The wrist of a foundry arm hangs from two crosswise pins between a pair of side plates 120 mm apart; this is one of those plates. From the main pin, 40 mm in diameter, the second pin is 175 mm ahead and 142 mm up, with a diameter of 25 mm. Below them lies a horizontal floor plate that carries the ladle's carriage: its top is 63 mm under the main pin, and it runs from 65 mm behind that pin to 230 mm ahead. The plate takes up to 12 kN at the main pin, when the full ladle hangs out to one side, and 5 kN at the second, in directions that change as the arm moves. The two plates' pins must stand truly square to them. Eighty plates a year.

Two pins and a long lower edge make a flat plate with four corners. I laser-cut it from 8 mm S355. The pins then press on their holes with 12,000 / (40 × 8) = 38 MPa and 5,000 / (25 × 8) = 25 MPa, which is low enough for reversing loads without bushes.

The outline is rounded at 65 mm about the main pin and 55 mm about the second, so there are more than 40 mm of steel outside each hole. Straight edges run from these arcs to the floor. The lower edge is as long as the floor plate, 295 mm, and gives the weld its full length to take the carriage's tipping.

Welding pulls the plates out of line, so finished holes would be wasted. They are drilled and reamed through both plates together once the wrist is welded. A 0.5 mm lead-in on the side where the pin enters helps it start.

CAD program (CadQuery, mm):

```python
"""Wrist cheek."""

import math
import cadquery as cq

MAIN = (40, 80, 28)  # sealed spherical roller bearing 22208-2RS, which follows its pin's bending: bore, outside, width
SMALL = (25, 52, 15)  # ball bearing 6205
LEVEL_AHEAD, LEVEL_UP = 175, 142  # the second pin from the main pin
WRIST_T = 8
WRIST_R = 65
WRIST_TIP = 55
WRIST_FLOOR = -63


def on_circle(center, radius, angle):
    return (center[0] + radius * math.cos(angle), center[1] + radius * math.sin(angle))


def pin_holes(body, d, points):
    """Reamed holes in a cheek, with a lead-in on the side that the pin enters."""
    body = body.faces(">Z").workplane(origin=(0, 0, 0)).pushPoints(points).hole(d)
    return (
        body.faces("<Z")
        .edges("%CIRCLE")
        .filter(lambda e: abs(e.radius() - d / 2) < 1e-4)
        .chamfer(0.5)
    )


FORE_ROD = (LEVEL_AHEAD, LEVEL_UP)
WRIST_NOSE = LEVEL_AHEAD + WRIST_TIP

# direction from both pins to the ends of the sloping edge, which is tangent to both rounds
slope = math.atan2(LEVEL_UP, LEVEL_AHEAD) + math.acos((WRIST_R - WRIST_TIP) / math.hypot(LEVEL_AHEAD, LEVEL_UP))

cheek = (
    cq.Workplane("XY")
    .moveTo(-WRIST_R, WRIST_FLOOR)
    .lineTo(WRIST_NOSE, WRIST_FLOOR)
    .lineTo(WRIST_NOSE, LEVEL_UP)
    .threePointArc(on_circle(FORE_ROD, WRIST_TIP, slope / 2), on_circle(FORE_ROD, WRIST_TIP, slope))
    .lineTo(*on_circle((0, 0), WRIST_R, slope))
    .threePointArc(on_circle((0, 0), WRIST_R, (slope + math.pi) / 2), (-WRIST_R, 0))
    .close()
    .extrude(WRIST_T)
)
cheek = pin_holes(cheek, MAIN[0], [(0, 0)])
cheek = pin_holes(cheek, SMALL[0], [FORE_ROD])

result = cheek
```
